The last turning piece of a welding robot: torches and other tools bolt to it.

Its outer face must follow ISO 9409-1-40-4-M6: four M6 threads on a 40 mm circle, a 25 mm H7 recess and a 6 mm H7 pin hole on the same circle. Its rear sits on a reducer's output, 54 mm across, with a 20 mm pilot that stands 2 mm proud and eight M4 threads on a 44 mm circle. The first of these is 22.5 degrees from the flange's zero direction, which must be marked where a fitter can see it.

The reducer gives up to 43 N m. Tools weigh up to 6 kg. Nothing may stand proud of the tool face but the pin. It lives in spatter and fume and can't be painted on its fits. 160 a year.

Two bolt circles of 40 and 44 mm nearly coincide, so the angles must keep them apart. The M6 threads lie at 45 degrees and the pin at 90. I use every second M4 thread, which leaves about 1.7 mm of metal between a sunk head and its nearest neighbour.

Four screws are enough: at 4 kN each, with friction of 0.15 on a 22 mm radius, they hold about 53 N m against the 43.

The flange is 63 mm across and 12 mm thick. The heads sink 5 mm, 1 mm below the face. The recess is 6 mm deep, and the remaining 6 mm is bored to 20 mm for the reducer's pilot.

Stainless 303 cuts cleanly and needs no coating, so the fits stay true. The piece is turned in two chuckings, then drilled, reamed and tapped. A small dimple in the rim marks zero.

CAD program (CadQuery, mm):

```python
"""Tool flange."""

import math
import cadquery as cq

CLEAR = {3: 3.4, 4: 4.5, 5: 5.5, 6: 6.6, 8: 9, 10: 11, 12: 13.5, 16: 17.5}


def polar(r, angle):
    return r * math.cos(math.radians(angle)), r * math.sin(math.radians(angle))


def circle(d, count, first=None):
    """A bolt circle, by default with its holes astride the x axis."""
    return [polar(d / 2, (180 / count if first is None else first) + 360 * k / count) for k in range(count)]


def zero_mark(r, z):
    """A witness dimple. A joint is at zero where the two on its links stand in line, and its encoder's turns are counted from there."""
    return (
        cq.Workplane("XZ", origin=(r, 0, z))
        .polyline([(1.5, 0), (1.5, 1.5), (-1.5, 1.5), (-2.4, 0)])
        .close()
        .revolve(360, (0, 0, 0), (1, 0, 0))
    )


WRIST_PILOT = 20
TOOL_FLANGE = (63, 12)
ISO_BOLTS, ISO_RECESS, ISO_PIN = circle(40, 4), 25, (0, 20)  # ISO 9409-1-40-4-M6


def tool_flange_profile():
    R, t, recess, pilot = TOOL_FLANGE[0] / 2, TOOL_FLANGE[1], ISO_RECESS / 2, WRIST_PILOT / 2
    return [(pilot + 0.5, 0), (R - 0.5, 0), (R, 0.5), (R, t - 1), (R - 1, t), (recess + 0.5, t), (recess, t - 0.5), (recess, t - 6), (pilot, t - 6),
            (pilot, 0.5)]


FLANGE_BOLTS = circle(44, 8)[::2]
profile = tool_flange_profile()

result = (
    cq.Workplane("XZ")
    .polyline(profile)
    .close()
    .revolve(360, (0, 0, 0), (0, 1, 0))
    .faces(">Z")
    .workplane(origin=(0, 0, TOOL_FLANGE[1]))
    .pushPoints(FLANGE_BOLTS)
    .cboreHole(CLEAR[4], 7.5, 5)
    .faces(">Z")
    .workplane(origin=(0, 0, TOOL_FLANGE[1]))
    .pushPoints([*ISO_BOLTS, ISO_PIN])
    .hole(6)
    .cut(zero_mark(TOOL_FLANGE[0] / 2, TOOL_FLANGE[1] / 2))
)
```
